Background: a connector box of 3 mm steel sheet stands behind a robot's round base guard. It is open at the top and needs closing against chips and coolant. The datum is the robot's vertical axis at floor level, with x forward.

Requirements:
- The box's side walls end at z = 252, with their outer faces at y = ±145. Its rear face, on which a connector plate is screwed, is at x = −402.
- A curved band of 3 mm steel, 494 mm inside diameter about the axis, stands on the closure at z = 255 and completes the guard.
- A fixed stop block, 28 mm in x and 54 mm in y, centred at x = −289, rises through the closure to z = 290. It takes heavy blows and must not pass them to the box.
- A stop pin sweeps over the box, with its lower end at z = 266.
- The closure need not come off. 200 a year.

Since the closure never has to come off, I weld it to the box. A flat blank of 3 mm S235 matches the walls and the band in thickness, so all the welds join equal sheets, and box and roof can be coated together afterwards, with the band in a darker paint. Its top lies at z = 255, 11 mm under the sweeping pin.

The blank is 290 mm wide and flush with the box's rear face, so the connector plate seats against an even edge. Its front is cut to a radius of 247 mm, the inside of the band, which therefore stands on the sheet over all but the last 10 mm at either end.

The stop block gets a window of 31 × 57 mm with 4 mm corners. That is 1.5 mm all round, so the block can give under a blow without pushing on the sheet. Sheet metal alone doesn't keep coolant and fine chips out here: this gap leaves 255 mm² open above the connectors, and under each end of the band, where the sheet is missing, there is a slot 3 mm high. I therefore have both filled with a soft, coolant-proof polyurethane sealant after painting, the gap round the block once the box is screwed down; the bead is too soft to pass a blow on to the sheet. If the box ever has to come off the base, the bead round the block is cut, and laid anew afterwards. Everything is cut in one laser pass, with no bends.

The model, in build123d:

```python
"""Box roof."""

import math
from collections import namedtuple
from build123d import *

X = Vector(1, 0, 0)
Z = Vector(0, 0, 1)
Thread = namedtuple("Thread", "pitch clear head key")
M = {3: Thread(0.5, 3.4, 5.5, 2.5), 4: Thread(0.7, 4.5, 7, 3), 5: Thread(0.8, 5.5, 8.5, 4), 6: Thread(1, 6.6, 10, 5), 8: Thread(1.25, 9, 13, 6),
     10: Thread(1.5, 11, 16, 8), 12: Thread(1.75, 13.5, 18, 10), 16: Thread(2, 17.5, 24, 14)}
Seat = namedtuple("Seat", "name at along d depth core lead to", defaults=(0, 0, None))
Keyseat = namedtuple("Keyseat", "width z0 z1 floor")


def sin(degrees):
    return math.sin(math.radians(degrees))


def cos(degrees):
    return math.cos(math.radians(degrees))


def on(plane, points, height=0):
    return [plane.from_local_coords((u, v, height)) for u, v in points]


def facing(at, way, x=None):
    """The plane at a point whose normal is that way."""
    way = Vector(way)
    return Plane(at, x or (X if abs(way.X) < 0.9 else Z), way)


def corners(points):
    """Each corner (u, v) or (u, v, radius) as the start, middle and end of its rounding."""
    out = []
    for before, here, after in zip(points[-1:] + points[:-1], points, points[1:] + points[:1]):
        p = Vector(*here[:2])
        if len(here) < 3:
            out.append((p, None, p))
            continue
        a, b = (Vector(*before[:2]) - p).normalized(), (Vector(*after[:2]) - p).normalized()
        half = a.get_angle(b) / 2
        reach = here[2] * cos(half) / sin(half)
        out.append((p + a * reach, p + (a + b).normalized() * here[2] * (1 / sin(half) - 1), p + b * reach))
    return out


def outline(points, plane=Plane.XY):
    """A sketch from corners, on that plane."""
    return plane * outline_from(corners(list(points)))


def outline_from(marks):
    edges = []
    for (start, middle, end), following in zip(marks, marks[1:] + marks[:1]):
        if middle is not None:
            edges.append(Edge.make_three_point_arc(start, middle, end))
        if (following[0] - end).length > 1e-5:
            edges.append(Edge.make_line(end, following[0]))
    return Face(Wire(edges))


def oblong(u0, u1, v0, v1, radius=None):
    return [(u, v, radius) if radius else (u, v) for u, v in ((u0, v0), (u1, v0), (u1, v1), (u0, v1))]


def pad(points, plane, height, taper=0, mode=Mode.ADD):
    """Extrudes an outline along the plane's normal."""
    extrude(outline(points, plane), abs(height), dir=plane.z_dir * math.copysign(1, height), taper=taper, mode=mode)


def spin(profile, plane=Plane.XY, mode=Mode.ADD):
    """Revolves a profile of (radius, height) about the plane's normal."""
    revolve(outline(profile, Plane(plane.origin, plane.x_dir, -plane.y_dir)), Axis(plane.origin, plane.z_dir), mode=mode)


def rod(d, z0, z1, plane=Plane.XY, mode=Mode.ADD, bore=0):
    spin(oblong(bore / 2, d / 2, z0, z1), plane, mode)


def seat_shape(seat):
    plane, r = facing(seat.at, seat.along), seat.d / 2
    if seat.to:
        run = Vector(seat.to) - Vector(seat.at)
        plane = Plane(seat.at, run.normalized(), seat.along)
        return Solid.extrude(outline(oblong(-r, run.length + r, -r, r, r), plane), plane.z_dir * seat.depth)
    mouth = [(r + seat.lead, 0), (r, seat.lead)] if seat.lead else [(r, 0)]
    profile = [(0, 0), *mouth, (r, seat.depth), (0, seat.depth)]
    return Solid.revolve(outline(profile, Plane(plane.origin, plane.x_dir, -plane.y_dir)), 360, Axis(plane.origin, plane.z_dir))


def hole_profile(holes):
    r = holes.d / 2
    mouth = [(r, 0)]
    if holes.sink:
        mouth = [(holes.sink[0] / 2, 0), (holes.sink[0] / 2, holes.sink[1]), (r, holes.sink[1])]
    if holes.cone:
        mouth = [(holes.cone / 2, 0), (r, holes.cone / 2 - r)]
    full = max(holes.tap, holes.ream)
    if 0 < full < holes.depth:
        core = r - (M[holes.d].pitch / 2 if holes.tap else 0.1)
        return [(0, 0), *mouth, (r, full), (core, full), (core, holes.depth), (0, holes.depth + core * 0.36)]
    return [(0, 0), *mouth, (r, holes.depth), (0, holes.depth + holes.point * r)]


def machine(features):
    """Cuts seats one by one, and each pattern of holes at once."""
    for feature in features:
        if isinstance(feature, Seat):
            add(seat_shape(feature), mode=Mode.SUBTRACT)
        elif isinstance(feature, Keyseat):
            r = feature.width / 2
            pad(oblong(feature.z0, feature.z1, -r, r, r), Plane((feature.floor, 0, 0), Z, X), 20, mode=Mode.SUBTRACT)
        else:
            hole = Solid.revolve(outline(hole_profile(feature), Plane.XZ), 360, Axis.Z)
            ways = feature.along if isinstance(feature.along, list) else [feature.along] * len(feature.places)
            add([hole.moved(facing(at, way).location) for at, way in zip(feature.places, ways)], mode=Mode.SUBTRACT)


DRUM_D = 500
SHEET = 3
BOX_REAR, BOX_HALF, BOX_TOP = -402, 145, 255
STOP_REAR = -303
STOP_FRONT = -275
STOP_HALF = 27
Panel = namedtuple("Panel", "outline holes bends windows", defaults=((), (), ()))
Sheet = namedtuple("Sheet", "plane thick panel features", defaults=((),))


def fold(panel, plane, thick):
    """A panel with its flanges, each bent on an inside radius of one thickness."""
    pad(panel.outline, plane, thick)
    for u, v, d in panel.holes:
        rod(d, 0, thick, plane.shift_origin(plane.from_local_coords((u, v, 0))), Mode.SUBTRACT)
    for window in panel.windows:
        pad(window, plane, thick, mode=Mode.SUBTRACT)
    for bend in panel.bends:
        a, b = on(plane, [bend.a, bend.b])
        along = (b - a).normalized()
        hinge = Axis(a + plane.z_dir * (2 * thick if bend.angle > 0 else -thick), along if bend.angle > 0 else -along)
        revolve(outline(oblong(0, (b - a).length, 0, thick), Plane(a, along, along.cross(plane.z_dir))), hinge, abs(bend.angle))
        start, normal = Vector(Vertex(a).rotate(hinge, abs(bend.angle))), plane.z_dir.rotate(Axis((0, 0, 0), hinge.direction), abs(bend.angle))
        fold(bend.panel, Plane(start, along, normal), thick)


# After painting, soft polyurethane sealant fills the slots under the band's ends and, once the box is screwed down, the gap round the stop block
BOX_ROOF = Sheet(Plane.XY.offset(BOX_TOP - SHEET), SHEET, Panel(oblong(BOX_REAR, -205, -BOX_HALF, BOX_HALF), [(0, 0, DRUM_D - 2 * SHEET)],
                                                               windows=[oblong(STOP_REAR - 1.5, STOP_FRONT + 1.5, -STOP_HALF - 1.5, STOP_HALF + 1.5, 4)]))
sheet = BOX_ROOF

with BuildPart() as part:
    fold(sheet.panel, sheet.plane, sheet.thick)
    machine(sheet.features)

result = part.part
```
